Three contact tabs on a circuit board's top edge need protection while no connector is plugged on. The part closes their bay, comes off by hand at 5 to 20 N and goes back on many times. Take x along the board, y up and z forward from its component face; the board is 1.57 mm thick. Tabs 46 mm wide, centred at x 50.5, 115.5 and 180.5, reach y 109.2.

The bay runs from x 12.9 to 218.1 and z −4.07 to 9.4, open at the back, with its floor at y 101.5; ahead of the board the floor starts at 101.71 and rises to 102.1 at z 7.4. A ledge at y 109.65 runs along its front, and the top must end flush at y 111.15. The board's edges at x 13 and 218 are undercut by 0.8 mm below y 103.5 and can serve as catches. It gets warm, and the material must resist flame. 100,000 a year.

Snap arms that flex many times and a flame rating point to PC-ABS V0, injection-moulded in one piece.

The top is 1.5 mm thick, from ledge to flush, and stays 0.45 mm above the tabs. It is 0.5 mm short of the bay at each end. Two skirts, one on each side of the board, shield the contacts. The rear one ends at y 101.8. At that height the front one would be only 0.01 mm above the rising floor, and scatter in the casting could hold the top above flush, so the front skirt ends at y 102.1 and keeps 0.3 mm. Two ribs sit 0.15 mm from the middle tab's sides and centre the strip.

An arm at each end, 3.5 mm wide and tapering from 1 to 0.6 mm, carries a barb that hooks 0.5 mm under the board's edge. Over about 7 mm this strains the root by 1.5 × 1 × 0.5 / 7² = 1.5%, which PC-ABS should stand repeatedly. The barb slopes at 45 degrees both ways, so a straight pull frees it, at an estimated 10 N for the pair. With no lip to grip, a flush top and a whole rear skirt would give fingers nothing to pull on and miss the need to come off by hand. So the rear skirt has two notches 16 mm wide, at x 74.5 to 90.5 and 140.5 to 156.5, open from its lower edge up to the top's underside. Fingertips reach in from the open back and hook up to 4 mm under the top, between the tabs, and the contacts stay covered. The force is still to be tested.

The barbs stand outside the strip's ends, so a mould opening straight up and down forms them without slides.

CAD program (FreeCAD, mm):

```python
"""Bridge cover."""

import math

import FreeCAD as App
import Part
from FreeCAD import Vector

TOP = 111.15
BOARD_T = 1.57
BAY_START, BAY_END, BAY_FLOOR = 13, 218, 101.5
BRIDGE_W = 46
BRIDGE_PITCH = 65
BRIDGE_X = [(BAY_START + BAY_END) / 2 + i * BRIDGE_PITCH for i in (-1, 0, 1)]
CATCH_Y = 103.5
COVER_WALL, COVER_PLAY, COVER_DRAFT = 1.5, 0.4, 0.5
ARM_T, ARM_TIP, ARM_W, BARB, RIB_T, RIB_H, RIB_PLAY = 1, 0.6, 3.5, 0.5, 1.2, 5.5, 0.15
GRIPS = [(74.5, 90.5), (140.5, 156.5)]  # finger notches in the rear skirt, between the bridge tabs
FRONT_END = 102.1  # the front skirt's lower edge, 0.3 above the casting's rising floor
SEAM = 9.4
BACK_T = 1
DIMPLE_H = 1.5
BACK = -BOARD_T - DIMPLE_H - BACK_T

COVER_START, COVER_END, COVER_UNDER, COVER_BACK = BAY_START + COVER_PLAY, BAY_END - COVER_PLAY, TOP - COVER_WALL, BACK + 0.2
BARB_TIP, ARM_Z = CATCH_Y - BARB - 0.4, -0.2 - ARM_W


def drafted(x0, x1, z0, z1, end):
    """Block from the cover's underside down to y = end, narrowing by the draft on all four sides."""
    d = (COVER_UNDER - end) * math.tan(math.radians(COVER_DRAFT))
    return Part.makeWedge(x0 + d, end, z0 + d, z0, x0, x1 - d, COVER_UNDER, z1 - d, z1, x1)


reach = COVER_PLAY + BARB
cover = Part.makeBox(
    COVER_END - COVER_START, COVER_WALL, SEAM - 0.1 - COVER_BACK, Vector(COVER_START, COVER_UNDER, COVER_BACK)
)
parts = []

# skirts behind and before the bridge tabs; the rear one is in three pieces, with the finger notches between them
skirt_x0, skirt_x1 = COVER_START + 2.5, COVER_END - 2.5
rear = (COVER_BACK, COVER_BACK + COVER_WALL, BAY_FLOOR + 0.3)
for x0, x1, z0, z1, end in (
    (skirt_x0, GRIPS[0][0], *rear),
    (GRIPS[0][1], GRIPS[1][0], *rear),
    (GRIPS[1][1], skirt_x1, *rear),
    (skirt_x0, skirt_x1, 0.3, 1.4, FRONT_END),
):
    parts.append(drafted(x0, x1, z0, z1, end))

# ribs centre it on the middle tab
rib_z0, rib_z1 = COVER_BACK + 0.5, 0.9
for way in (-1, 1):
    x = BRIDGE_X[1] + way * (BRIDGE_W / 2 + RIB_PLAY + RIB_T / 2)
    parts.append(drafted(x - RIB_T / 2, x + RIB_T / 2, rib_z0, rib_z1, COVER_UNDER - RIB_H))

# snap arms; their barbs, 45 degrees both ways, catch in the board's notches
for x, way in ((COVER_START, -1), (COVER_END, 1)):
    points = [Vector(x + way * dx, y, ARM_Z) for dx, y in (
        (0, TOP), (0, BARB_TIP + 0.2 + reach), (reach, BARB_TIP + 0.2), (reach, BARB_TIP), (0, BARB_TIP - reach),
        (-ARM_TIP, BARB_TIP - reach), (-ARM_T, COVER_UNDER), (-2 * ARM_T, COVER_UNDER), (-2 * ARM_T, TOP))]
    arm = Part.Face(Part.makePolygon(points + points[:1])).extrude(Vector(0, 0, ARM_W))
    corner = Vector(x - way * ARM_T, COVER_UNDER, ARM_Z + ARM_W / 2)
    root = min(arm.Edges, key=lambda e: e.CenterOfMass.distanceToPoint(corner))
    parts.append(arm.makeFillet(ARM_T / 2, [root]))

result = cover.multiFuse(parts).removeSplitter()
Part.show(result)
```
